Fingers must be kept out of a horizontal screw drive whose carriage reaches out on both sides along the whole stroke. Heights count from the trough's underside and lengths from its motor end. The walls are 66 high, with inner faces at ±56. The carriage's arms pass over them between 67 and 71 high, then rise at ±58 to a plate at 86, and pads on the carriage reach 76.9. The cover rests on an end cap (−15 to 0), a bearing block (170 to 194) and an end block (1,120 to 1,145), all 77 high, with M3 threads at their middles, ±26. Thirty a year.

The cover must fill the space between the arms and leave them only a slot. I extrude a shallow channel in 6063, so that one long strip with its lips comes straight from the die. Then it is sawn to 1,160 mm, from the outer face of the cap to that of the end block.

It is 114 mm wide, which leaves 1 mm to the arms on each side. The 3 mm web lies from 77 to 80 mm high, just above the pads. The lips reach down to 72 mm, 1 mm above the arms. Between lip and wall the slot is 6 mm, too narrow for a finger. The lips also stiffen the strip over the 926 mm where nothing but the carriage's pads can hold it.

Six countersunk M3 screws keep the outside flush. The sawn ends get a 0.3 mm chamfer, as hands touch them.

The part in FreeCAD (millimetres):

```python
"""X cover."""

import FreeCAD as App
import Part
from FreeCAD import Vector

CLEARANCE = {3: 3.4, 4: 4.5, 5: 5.5, 6: 6.6, 8: 9.0, 12: 13.5}
COUNTERSINK = {3: 6.8, 4: 9.0, 5: 11.2, 6: 13.5}
EDGE_BREAK = 0.3
UNIT_H = 80
COVER_W, COVER_T, COVER_LIP, COVER_HOLES = 114, 3, 8, 52
UNDER_COVER = UNIT_H - COVER_T
HOUSING_L = {"Y": 1290, "X": 1120}
CAP_T, END_T = 15, 25
BEARING_X = 170
BEARING_BLOCK_T = 24


def mirrored(half):
    """A closed outline from its right half."""
    return [*half, *[(-x, y) for x, y in reversed(half) if x]]


def holes(part, places, d, depth):
    return part.cut([Part.makeCylinder(d / 2, depth, p - Vector(0, 0, depth)) for p in places])


def mouths(part, places, d, chamfer):
    return part.cut([Part.makeCone(d / 2, d / 2 + chamfer, chamfer, p - Vector(0, 0, chamfer)) for p in places])


def countersinks(part, places, m, through):
    part = holes(part, places, CLEARANCE[m], through)
    return mouths(part, places, CLEARANCE[m], (COUNTERSINK[m] - CLEARANCE[m]) / 2)


def break_ends(part, x_min, x_max):
    """Breaks the edges of the two cut ends."""
    edges = [e for e in part.Edges if min(abs(e.CenterOfMass.x - x) for x in (x_min, x_max)) < 0.01]
    return part.makeChamfer(EDGE_BREAK, edges)


def cover_section(x):
    half = COVER_W / 2
    outline = mirrored([(half - COVER_T, UNDER_COVER), (half - COVER_T, UNIT_H - COVER_LIP), (half, UNIT_H - COVER_LIP), (half, UNIT_H - 1.5), (half - 1.5, UNIT_H)])
    points = [Vector(x, y, z) for y, z in outline]
    return Part.Face(Part.makePolygon(points + points[:1]))


def cover_screws(axis):
    return [(x, s * COVER_HOLES / 2) for x in (-CAP_T / 2, BEARING_X + BEARING_BLOCK_T / 2, HOUSING_L[axis] + END_T / 2) for s in (-1, 1)]


axis = "X"

part = cover_section(-CAP_T).extrude(Vector(CAP_T + HOUSING_L[axis] + END_T, 0, 0))
part = break_ends(part, -CAP_T, HOUSING_L[axis] + END_T)
part = countersinks(part, [Vector(x, y, UNIT_H) for x, y in cover_screws(axis)], 3, COVER_T)

result = part
Part.show(result)
```
